This piece carries a trolley's control units, about 1.5 kg, so that they can be wired on the bench and lowered into a cabinet through a 369.6 × 269.6 mm opening. From its centre, in mm across by along, it drops over M5 studs at ±168 by ±118; M4 screws hold a warm motor controller at 13 and 167 by −40 and 50, a contactor at −65 and 5 by 103, a breaker at 72 and 138 by 100 and a converter at 36 and 124 by −93. A circuit board stands on M3 standoffs at −145 and −25 by −120 and −50, with two more between its long connectors, 16 mm in from each, at −97.5 by −99 and −71; there is 9 mm of room below, and 60 are needed a year.

The plate must be stiff enough to lift fully wired and should spread the controller's heat. I choose 2 mm 5052 aluminium, left bare. It weighs 0.5 kg; steel of the same thickness would weigh 1.5 kg and conduct heat less well.

It measures 360 × 260 mm with 5 mm corners. That leaves 4.8 mm a side in the opening, so it goes straight down without tilting, and still takes every unit.

All holes are laser-cut in one flat blank, so their positions need no marking out. Four of 5.5 mm drop over the studs. Ten of 5.4 mm take M4 clinch nuts, because nobody can hold a loose nut underneath once the plate is in; the nuts are 2 mm high and fit easily in the 9 mm below. Six of 4.2 mm take the board's clinch standoffs, including the two that back its connectors when plugs are pushed in.

CAD program (OpenSCAD, mm):

```openscad
// Mounting plate.

$fn = 96;

CLEAR = 5.5;  // M5
CLINCH = 5.4;  // M4 clinch nut: shank
STANDOFF = 4.2;  // M3 clinch standoff: outside
PANEL = [360, 260, 2];  // mounting plate
PANEL_CORNER = 5;
PANEL_SCREWS = [336, 236];
CONTROLLER_AT = [90, 5];
CONTROLLER_EARS = [154, 90];
CONTACTOR_AT = [-30, 103];
CONTACTOR_EARS = 70;
ISOLATOR_AT = [105, 100];
ISOLATOR_EARS = 66;
CONVERTER_AT = [80, -93];
CONVERTER_EARS = 88;
BOARD_AT = [-85, -85];
BOARD_SCREWS = [120, 70];
BOARD_PROPS = [[-12.5, -14], [-12.5, 14]];  // two more screws carry the long headers

function grid(pitch, columns = 2, rows = 2) = [
    for (i = [0 : columns - 1], j = [0 : rows - 1])
        [(i - (columns - 1) / 2) * pitch[0], (j - (rows - 1) / 2) * pitch[1]]
];

// Spots given in a piece's or group's coordinates, as seen from where it is placed.
function on(place, spots) = [for (s = spots) place + s];

UNIT_SCREWS = concat(
    on(CONTROLLER_AT, grid(CONTROLLER_EARS)),
    on(CONTACTOR_AT, grid([CONTACTOR_EARS, 0], rows = 1)),
    on(ISOLATOR_AT, grid([ISOLATOR_EARS, 0], rows = 1)),
    on(CONVERTER_AT, grid([CONVERTER_EARS, 0], rows = 1))
);
BOARD_HOLES = concat(grid(BOARD_SCREWS), BOARD_PROPS);

module holes(d, spots) {
    for (s = spots)
        translate(s)
            circle(d = d);
}

module plate() {
    linear_extrude(PANEL[2])
        difference() {
            offset(r = PANEL_CORNER)
                square([PANEL[0] - 2 * PANEL_CORNER, PANEL[1] - 2 * PANEL_CORNER], center = true);
            holes(CLEAR, grid(PANEL_SCREWS));
            holes(CLINCH, UNIT_SCREWS);
            holes(STANDOFF, on(BOARD_AT, BOARD_HOLES));
        }
}

plate();
```
